- It holds a machine's operating display above the table, within the operator's sight.
- Foot: a steel plate, 6.4 mm thick, with a 20 mm cable hole on the post's axis.
- The display's split clamp has a 38.1 mm bore, is 19 mm high and sits with its middle 338 mm above the plate.
- A 6 mm cable must come up from the foot hole and leave at the top, out of reach of cloth.
- Someone will lean on the display: allow 200 N sideways at the clamp.
- Indoors, lint and fingers.
- 60 a year.

The cable has to run inside, so the post is a tube. The clamp sets its outside at 38.1 mm. It is sawn from S235 tube, which can be welded to the steel foot, and then powder-coated.

The wall is 1.9 mm. A push of 200 N at 338 mm gives 68 N m at the foot, and 68,000 / 1,860 mm³ = 37 MPa, far below the steel's 235 MPa yield. The bore of 34.3 mm passes the cable and its plug-side slack.

The post is 364 mm long. The clamp's upper edge lies at 347 mm, so 16 mm stand above it for a push-in cap with the cable's exit. No hole is cut in the side, where it would weaken the tube.

The model, in build123d:

```python
"""Display post.

z = 0 is the table top, under the foot plate; the post starts on top of the plate, at z = 6.35.
Its axis stands at POST_AT, not at the origin.
"""

from build123d import *

Z = Vector(0, 0, 1)
CUT, UPWARD = Mode.SUBTRACT, (Align.CENTER, Align.CENTER, Align.MIN)


def aim(point, way, across=None):
    """A frame at point whose z runs along way."""
    return Location(Plane(origin=point, z_dir=way, x_dir=across))


T2 = 1.9
T6 = 6.35
DISPLAY = Pos(183, 240, 344) * Rot(0, 0, 55)
POST_IN_DISPLAY = (28, 81)
POST_D = 38.1
POST_TOP = 370
POST_AT = tuple((DISPLAY * Pos(*POST_IN_DISPLAY)).position)[:2]


def peg(points, way, d, length, mode=Mode.ADD):
    """Cylinders from each point along way."""
    with Locations(*[aim(p, way) for p in points]):
        Cylinder(d / 2, length, align=UPWARD, mode=mode)


def drill(points, way, d, depth):
    peg(points, way, d, depth, CUT)


with BuildPart() as post:
    peg([(*POST_AT, T6)], Z, POST_D, POST_TOP - T6)
    drill([(*POST_AT, T6)], Z, POST_D - 2 * T2, POST_TOP)

result = post.part
```
